Frame wanted for the upright touchscreen of a rental robot, 120 a year.

- Touch module: 317 x 543 mm, 15 mm thick, corner radius 5. Its lit glass, 296 x 527, stands 2.5 mm proud of the front. The module hangs on its own bracket, so the frame carries only itself and its back cover.
- The frame covers the module's edges and shields the glass edge from knocks.
- A back cover of the same outline closes onto the frame's rear face, which lies level with the module's back. It comes off for repairs.
- The robot's forearms swing past at 184 mm from the screen's middle, on both sides.
- Black, without sharp outer edges, wiped with damp cloths.

A frame this size is too big for cheap printing, and a mould makes no sense at 120 a year. I rout it from black ABS plate, which needs no paint, so scratches hardly show.

It is 18 mm thick: a 3 mm front lip and 15 mm for the module. That puts the lip 0.5 mm above the glass, so the frame meets a knock first. The window is 298 x 529, 1 mm clear of the glass on each side. The pocket behind is 318.5 x 544.5, 0.75 mm clear of the module.

The outside is 350 x 568, which leaves 9 mm to the forearms. Its side rails are 15.75 mm wide, enough for eight 2.3 mm pilots, 12 deep, along their middle. Thread-forming screws hold the back cover there. The front's outer edge has a 2 mm chamfer and the corners a 14 mm radius.

The model, in FreeCAD:

```python
"""Screen bezel."""

import FreeCAD as App
import Part
from FreeCAD import Vector

SCREEN_W = 350
SCREEN_H = 568
SCREEN_CORNER = 14
LIT, PANEL, BEZEL_T, BEZEL_LIP = (296, 527), (317, 543), 18, 3
WINDOW, REBATE = (LIT[0] + 2, LIT[1] + 2), (PANEL[0] + 1.5, PANEL[1] + 1.5)
BACK_SCREWS = [(x, y) for x in (-167, 167) for y in (-255, -85, 85, 255)]
PILOT, PILOT_DEPTH = 2.3, 12  # for 2.9 thread-forming screws


def rounded_block(w, h, r, top):
    """A block BEZEL_T deep below top, centred on the z axis, with round corners."""
    block = Part.makeBox(w, h, BEZEL_T, Vector(-w / 2, -h / 2, top - BEZEL_T))
    corners = [e for e in block.Edges if e.BoundBox.ZLength > BEZEL_T / 2]
    return block.makeFillet(r, corners)


def make_screen_bezel():
    part = rounded_block(SCREEN_W, SCREEN_H, SCREEN_CORNER, 0)
    part = part.makeChamfer(2, [e for e in part.Edges if e.CenterOfMass.z > -0.01])
    part = part.cut(rounded_block(*WINDOW, 3.5, 0))
    part = part.cut(rounded_block(*REBATE, 5.5, -BEZEL_LIP))
    pilots = [Part.makeCylinder(PILOT / 2, PILOT_DEPTH, Vector(x, y, -BEZEL_T)) for x, y in BACK_SCREWS]
    return part.cut(pilots).removeSplitter()


result = make_screen_bezel()
Part.show(result)
```
